A wire mesh guards the vacuum line inside an aluminium suction-cup fitting. Design what keeps it there for good.

Take the fitting's end face as datum. The seat is 11.6 mm in diameter (JS7) and 4.3 mm deep, with its mouth eased to 11.8 mm over the first 0.3 mm. It ends on a shoulder round a 10 mm bore. The mesh lies on that shoulder: its flat rim is 0.3 mm thick and runs from 9.4 to 11.4 mm in diameter, and its dome points away from you.

Air flows out past your part, so don't narrow the 10 mm bore. With the mesh clogged at 90 kPa, the push outward is about 10 N. Nothing may stand proud of the end face, because the fitting screws into a port. Damp air, 10 to 50 °C. Quantity: 20,000 a year.

A plain ring pressed into the seat is enough; a thread or snap ring would take room from the bore. It is turned from brass C360, which cuts freely and doesn't gall in aluminium as an aluminium ring might, and is nickel plated against damp.

The ring is 3.7 mm long. At 4 mm, it and the 0.3 mm mesh would fill the 4.3 mm seat, so it would end flush only at nominal size. With ±0.1 mm on the ring's length and on the seat's depth, it could stand 0.2 mm proud, which isn't allowed. At 3.7 mm it ends 0.1 to 0.5 mm below the end face, and loses no grip, as the seat's outer 0.3 mm is eased anyway. An 11.4 mm punch follows it into the seat and presses it home on the mesh. The bore is 10 mm, like the fitting's.

The outside is 11.63 mm, held to js6. Against the JS7 seat that is 0.016 to 0.045 mm tight before plating. At the loose end the grip is roughly 10 MPa on 124 mm², so with a friction of 0.15 it holds about 190 N against 10 N.

A 0.3 mm chamfer on the inner end leads the ring in. It leaves a face from 10 to 11 mm in diameter to clamp the mesh rim. That face is cut first, in the same chucking as the outside, so that it is square.

CAD program (build123d, mm):

```python
"""Mesh sleeve. Pressed into the fitting's mouth; it clamps the rim of the mesh screen.

Z = 0 is the inner end, which lies on the mesh 4 mm below the fitting's end face; +Z points out of the seat.
"""

from build123d import *

BORE = 10
SEAT_D = 11.6
SLEEVE_L, SLEEVE_PRESS, SLEEVE_LEAD = 3.7, 0.03, 0.3  # ends 0.3 mm below the end face, so that it never stands proud

with BuildPart() as sleeve:
    with BuildSketch():
        Circle((SEAT_D + SLEEVE_PRESS) / 2)
        Circle(BORE / 2, mode=Mode.SUBTRACT)
    extrude(amount=SLEEVE_L)
    chamfer(sleeve.faces().sort_by(Axis.Z)[0].outer_wire().edges(), SLEEVE_LEAD)

result = sleeve.part
```
